- Hangs from a travelling bridge and holds a current-collecting shoe at its foot.
- Datum: the front mounting plane, y = 0 (rearwards positive), the foot plate's top, z = 0, and the middle, x = 0.
- Top: a flange's underside at z = 940.
- Front: an insulated copper bar 120 mm wide, fixed at z = 245, 495 and 745.
- Behind: a fixed rail and cable tray, front face at y = 65, from z = 484 to 626. The column travels past them.
- On its back: a signal hub (M4 at x = ±58, z = 860), an air manifold (x = ±38, z = 755) and a valve (x = −9 and −31, z = 169).
- One 8 mm air tube and two leads must get from above the rail to below it.
- Load: 3.2 kN upwards at the foot, at y = 55.
- 12 a year.

The fixed rail decides the section. With 65 mm of room I take a 140 × 60 mm rectangular tube, which passes it with 5 mm to spare. No hose could run down the back through that gap, so the tube and leads go inside: in through a 32 mm hole above the rail, out through two below it.

The force acts 25 mm behind the tube's axis. With an 8 mm wall, compression and bending add up to about 3 MPa, even across a 32 mm hole. Strength is no issue; the wall is there for the threads. It gives the copper bar's three M8 screws 8 mm to hold in, and the hub, manifold and valve tap straight into the back.

The 140 mm width backs the 120 mm bar, all but its edges. With the 10 mm corners drawn, the flat would be just wide enough for the hub's screws, but cold-formed tube with an 8 mm wall has corners of 16 to 24 mm, and a flat of only 92 to 108 mm. The hub's two holes, 116 mm apart, then start on the rounding, so each needs a small flat cut with an end mill before it is drilled. The column is S235 tube, sawn square to 940 mm, drilled in a jig, welded between flange and foot plate, and painted.

CAD program (FreeCAD, mm):

```python
"""Return column. Here y = 0 is the tube's axis, 30 mm behind the brief's front plane; z = 0 is the foot plate's top, as in the brief.

The heights among the sizes are from the floor, and COLUMN_Z is taken off them.
"""

import FreeCAD as App
import Part
from FreeCAD import Vector

FRONT = Vector(0, -1, 0)
BACK = Vector(0, 1, 0)


def pm(half, about=0):
    """Plus and minus."""
    return (about - half, about + half)


def grid(*axes):
    """All points of the given x, y and z values."""
    xs, ys, zs = [a if isinstance(a, (tuple, list)) else (a,) for a in axes]
    return [(x, y, z) for x in xs for y in ys for z in zs]


TUBE = 80
COLUMN_TUBE = (140, 60, 8, 10)
BLOCK_H = 40
POST_X = 1500
HEAD_FLANGE = (130, 130, 15)
BEAM_Z = 1995
SEAT = (2 * POST_X - HEAD_FLANGE[0], TUBE, 16)
BED_T = 4
SEAT_Z = BEAM_Z - SEAT[2] - BED_T
BRIDGE_T = 20
SADDLE_T = 15
BRIDGE_Z = SEAT_Z - BLOCK_H - SADDLE_T - BRIDGE_T
COLUMN_Z = 945
COLUMN_FLANGE = (170, 120, 15)
COLUMN_L = BRIDGE_Z - COLUMN_FLANGE[2] - COLUMN_Z
COLUMN_WAYS = [(-35, 1630), (-20, 1240), (-20, 990)]  # the air tube and two leads run inside
WAY_D = 32
RETURN_SCREWS = (1190, 1440, 1690)
VALVE_HOLES = grid(pm(11), -4, 0)
SHOE_VALVE = (-20, 1110)
HUB_HOLES = pm(58)
HUB_Z = 1805
MANIFOLD_HOLES = pm(38)
MANIFOLD_Z = 1700


def shifted(points, x=0, y=0, z=0):
    return [(a + x, b + y, c + z) for a, b, c in points]


def drill(shape, d, depth, way, points):
    return shape.cut([Part.makeCylinder(d / 2, depth, Vector(*p), way) for p in points])


def tap(shape, m, depth, way, points):
    """Tapped holes."""
    return drill(shape, m, depth, way, points)


def rounded_bar(w, h, r, length):
    bar = Part.makeBox(w, h, length, Vector(-w / 2, -h / 2, 0))
    corners = [e for e in bar.Edges if abs(e.CenterOfMass.z - length / 2) < 0.001]
    return bar.makeFillet(r, corners)


def tube(section, length):
    w, h, wall, r = section
    outside = rounded_bar(w, h, r, length)
    inside = rounded_bar(w - 2 * wall, h - 2 * wall, r - wall, length)
    return outside.cut(inside)


wall, back = COLUMN_TUBE[2], COLUMN_TUBE[1] / 2
column = tube(COLUMN_TUBE, COLUMN_L)
column = tap(column, 8, wall, BACK, shifted(grid(0, -back, RETURN_SCREWS), z=-COLUMN_Z))
fixings = grid(HUB_HOLES, back, HUB_Z) + grid(MANIFOLD_HOLES, back, MANIFOLD_Z) + [(SHOE_VALVE[0] + x, back, SHOE_VALVE[1] - y) for x, y, _ in VALVE_HOLES]
column = tap(column, 4, wall, FRONT, shifted(fixings, z=-COLUMN_Z))
column = drill(column, WAY_D, wall, FRONT, [(x, back, z - COLUMN_Z) for x, z in COLUMN_WAYS])

result = column
Part.show(result)
```
